Third of four reductions in a model servo, this compound gear turns freely on a fixed 1.5 mm steel pin. It rests on the end of another gear, 4 mm across, on the same pin; heights are from that face. It is driven at 9.0 mm centres by a 9-tooth pinion, module 0.5, 25 deg, profile shift +0.2, present from 5.35 to 9.45. It drives a 25-tooth wheel, module 0.65, 25 deg, shift -0.2, at 11.05 mm centres, whose top is at 5.6 and whose shaft above that is 7.1 mm across. A fixed boss 4 mm across comes down round the pin to 8.3, a bearing seat 13 mm across comes down round the driven wheel's shaft to 9.75, and the roof is at 10.75. The gear turns at up to 195 rpm and takes 0.24 N m at stall, for seconds only, in a film of grease. One per servo, 100,000 servos a year.

The centres settle the teeth: 27 at module 0.5 for the wheel and 9 at module 0.65 for the pinion. Both are moulded in one piece of acetal, which runs on the pin without a bush in a 1.53 mm bore.

The wheel must lie above the output wheel, so it starts at 5.85, which leaves 0.25 mm. Its 3.6 mm face ends at 9.45, higher than the fixed boss allows near the pin. A dish 9.2 mm across and 1.3 mm deep lets the boss in and leaves 0.15 mm of end play.

The pinion carries the heavier tooth load, 74 N after friction, so it has the full 5.6 mm of mesh and a positive profile shift that thickens its roots. There is still 1.5 mm of material between root and bore. The mould's gate is on a small pad in the dish, away from the teeth and the face that rubs on the boss.

The model, in build123d:

```python
"""Third gear."""

from math import acos, cos, hypot, pi, radians, sin, sqrt, tan
from build123d import *

DRAFT = 0.5  # peg's default, in degrees; every call here gives its own
LEAD_IN, FINE_LEAD_IN, INNER_R = 0.3, 0.15, 0.4
RUNNING_PLAY = 0.03
MESHES = (
    (0.3, 20, 9, 51, 0.45, 0.05, 0.9),
    (0.3, 25, 11, 49, 0.25, 0.04, 1.9),
    (0.5, 25, 9, 27, 0.2, 0.05, 3.6),
    (0.65, 25, 9, 25, 0.2, 0.07, 5.6),
)
FACES = [mesh[-1] for mesh in MESHES]
GEAR_GAP = 0.25
DECK_Z = -4  # floor under the gears; heights named _Z count from a case seam 0.45 above this gear's lower face, but the model starts at that face
GEAR_1_Z = DECK_Z + GEAR_GAP
GEAR_2_Z = GEAR_1_Z + FACES[0] + GEAR_GAP
GEAR_3_Z = GEAR_2_Z + FACES[1] + GEAR_GAP
WHEEL_TOP_Z = GEAR_3_Z + FACES[3]
TRAIN_TOP_Z = WHEEL_TOP_Z + GEAR_GAP + FACES[2]
PIN_D = 1.5
GEAR_BORE = PIN_D + RUNNING_PLAY
DISH_D, DISH_DEPTH, DISH_DRAFT = 9.2, 1.3, 10  # cores out the wheel of gear 3; the cover's boss reaches down into it
GATE_3_R = 3.8
GATE_PAD_D = 2.4


def level(z):
    return Plane.XY.offset(z)


def peg(places, d, start, end, draft=DRAFT, mode=Mode.ADD):
    """Round bosses or holes, d across at the height start, narrowing toward the height end."""
    with Locations(*[Plane((x, y, start), z_dir=(0, 0, end - start)) for x, y in places]):
        length, low = abs(end - start), (Align.CENTER, Align.CENTER, Align.MIN)
        if draft:
            Cone(d / 2, d / 2 - length * tan(radians(draft)), length, align=low, mode=mode)
        else:
            Cylinder(d / 2, length, align=low, mode=mode)


def socket(places, d, start, end, draft=0, lead=LEAD_IN):
    """Holes with a lead-in chamfer at their mouth."""
    peg(places, d, start, end, draft, Mode.SUBTRACT)
    peg(places, d + 2 * lead, start, start + (1.5 if end > start else -1.5) * lead, 45, Mode.SUBTRACT)


def tip_radius(module, teeth, shift):
    return module * (teeth / 2 + 1 + shift)


def tooth_outline(z, module, pressure_angle, teeth, shift, thinning, phase):
    """Involute teeth; one arc, tangent to both flanks, forms each root. At phase 0 a tooth points to +y, at 0.5 a gap."""
    pressure = radians(pressure_angle)
    base, tip = module * teeth / 2 * cos(pressure), tip_radius(module, teeth, shift)
    root = tip - 2.25 * module

    def involute(angle):
        return tan(angle) - angle

    def half_angle(r):
        at_pitch = (pi / 2 + 2 * shift * tan(pressure) - thinning / module) / teeth
        return at_pitch + involute(pressure) - involute(acos(min(base / r, 1)))

    def polar(r, angle):
        return r * cos(angle), r * sin(angle)

    def root_arc(centre):
        """Radius of the circle in a gap that touches both flanks, and the radius on the gear at which it does."""
        gap = pi / teeth - half_angle(centre)
        roll = sqrt(max(centre**2 - base**2, 0)) - base * gap
        if roll > 0:
            return base * gap, hypot(base, roll)
        gap = pi / teeth - half_angle(base)
        return centre * sin(gap), centre * cos(gap)

    arc_r = 0
    for _ in range(30):
        arc_r, foot = root_arc(root + arc_r)
    start = max(base, foot)
    radii = [start + (tip - start) * (k / 4) ** 1.5 for k in range(5)]
    pitch = 2 * pi / teeth
    with BuildSketch(level(z)) as outline:
        with BuildLine():
            for n in range(teeth):
                middle = pi / 2 + (n + phase) * pitch
                for side in (-1, 1):
                    flank = [polar(r, middle + side * half_angle(r)) for r in radii]
                    Spline(flank)
                    if foot < start:
                        Line(polar(foot, middle + side * half_angle(foot)), flank[0])
                ThreePointArc([polar(tip, middle + side * half_angle(tip)) for side in (-1, 0, 1)])
                ThreePointArc(polar(foot, middle + half_angle(foot)), polar(root, middle + pitch / 2), polar(foot, middle + pitch - half_angle(foot)))
        make_face()
    return outline.sketch


def pinion_outline(z, mesh, phase=0.0):
    module, pressure_angle, teeth, _, shift, *_ = MESHES[mesh]
    return tooth_outline(z, module, pressure_angle, teeth, shift, 0, phase)


def wheel_outline(z, mesh, phase=0.0):
    module, pressure_angle, _, teeth, shift, backlash, _ = MESHES[mesh]
    return tooth_outline(z, module, pressure_angle, teeth, -shift, backlash, phase)


length = TRAIN_TOP_Z - GEAR_3_Z
with BuildPart() as gear:
    extrude(pinion_outline(0, 3), length - FACES[2])
    extrude(wheel_outline(length - FACES[2], 2), FACES[2])
    peg([(0, 0)], DISH_D, length, length - DISH_DEPTH, DISH_DRAFT, Mode.SUBTRACT)
    fillet(gear.faces().filter_by(Plane.XY).group_by(Axis.Z)[-2].edges(), INNER_R)
    peg([(GATE_3_R, 0)], GATE_PAD_D, length - DISH_DEPTH, length, DISH_DRAFT)
    socket([(0, 0)], GEAR_BORE, 0, length, lead=FINE_LEAD_IN)

result = gear.part
```
